Three AA cells lie side by side in a toy's battery bay, and this contact joins the plus of one to the minus of its neighbour. Datum: level with the cells' axes, midway between these two; the axes are 14.8 mm apart.

The bay's plastic roof starts 7.5 mm above and is 1.0 thick. Over each axis it has a slot 3.5 × 0.6, for holding the contact. At the plus cell two ribs, 6.3 mm apart, come down from the roof to 3.2 mm below the axis and reach through the contact's plane. At the minus cell a coil spring, 4.8 across, is soldered on. The door's hooks leave room down to 6.4 mm below.

It carries 0.9 A, and the cells press with about 5 N. Expect damp hands and the odd leaking cell. Two per toy: 200,000 a year.

Stamped steel strip, 0.3 mm thick, is cheap at 200,000 a year. Nickel plating takes the solder and resists damp.

The ribs decide the outline. A straight plate across both cells would run into them, so the contact is a U: two legs 5.8 mm wide, one of which passes between the ribs, joined by a crossbar below them. The crossbar is 2.6 mm high; its top lies 0.4 mm under the ribs and its foot 0.2 mm above the door's hooks. A leg is also wide enough for the spring.

Resistance is no concern: 14.8 mm of steel with a section of 0.78 mm² has about 2.5 mΩ, or 2 mV at 0.9 A.

Each leg ends in a tongue 3.2 mm wide. It goes up through the roof's slot and is bent over on top, so the contact needs no screw or rivet.

The model, in CadQuery:

```python
"""Bridge contact, as fitted: y points up and z out of the bay, with z = 0 in the face toward the cells."""

import cadquery as cq

WALL = 1.0
CELL_PITCH = 14.8
CELL_Z = 22.7
BAY_TOP = 30.2
CONTACT_T, CONTACT_W, CONTACT_H, TONGUE_W = 0.3, 5.8, 12.4, 3.2
CROSSBAR_H = 2.6
BRIDGE_REACH = 1.6

BEND_FROM = BAY_TOP + WALL - CONTACT_T + 0.02 - CELL_Z


def cell_places(cells):
    return [(k - (cells - 1) / 2) * CELL_PITCH for k in range(cells)]


def contact_plate(cells):
    """A leg for each cell, and a crossbar under the guard ribs; the origin is level with the cells."""
    top, foot = BAY_TOP - CELL_Z, -CONTACT_H / 2
    base = cq.Workplane("XY", origin=(0, foot, 0))
    plate = base.box((cells - 1) * CELL_PITCH + CONTACT_W, CROSSBAR_H, CONTACT_T, centered=(True, False, False))
    for x in cell_places(cells):
        leg = cq.Workplane("XY", origin=(x, foot, 0)).box(
            CONTACT_W, top - foot, CONTACT_T, centered=(True, False, False)
        )
        plate = plate.union(leg)
    return plate.edges("|Z and (not <Y)").fillet(0.5).edges("|Z and <Y").fillet(1)


def tongue(x, reach):
    """A tongue that passes the bay's roof and bends out of the bay."""
    t, top = CONTACT_T, BAY_TOP - CELL_Z
    return (
        cq.Workplane("YZ", origin=(x - TONGUE_W / 2, 0, 0))
        .moveTo(top, 0)
        .lineTo(BEND_FROM, 0)
        .tangentArcPoint((BEND_FROM + 2 * t, 2 * t), relative=False)
        .lineTo(BEND_FROM + 2 * t, 2 * t + reach)
        .lineTo(BEND_FROM + t, 2 * t + reach)
        .lineTo(BEND_FROM + t, 2 * t)
        .tangentArcPoint((BEND_FROM, t), relative=False)
        .lineTo(top, t)
        .close()
        .extrude(TONGUE_W)
        .edges("|Y and >Z")
        .fillet(0.5)
    )


cells = 2
reach = BRIDGE_REACH

contact = contact_plate(cells)
for x in cell_places(cells):
    contact = contact.union(tongue(x, reach))

result = contact
```
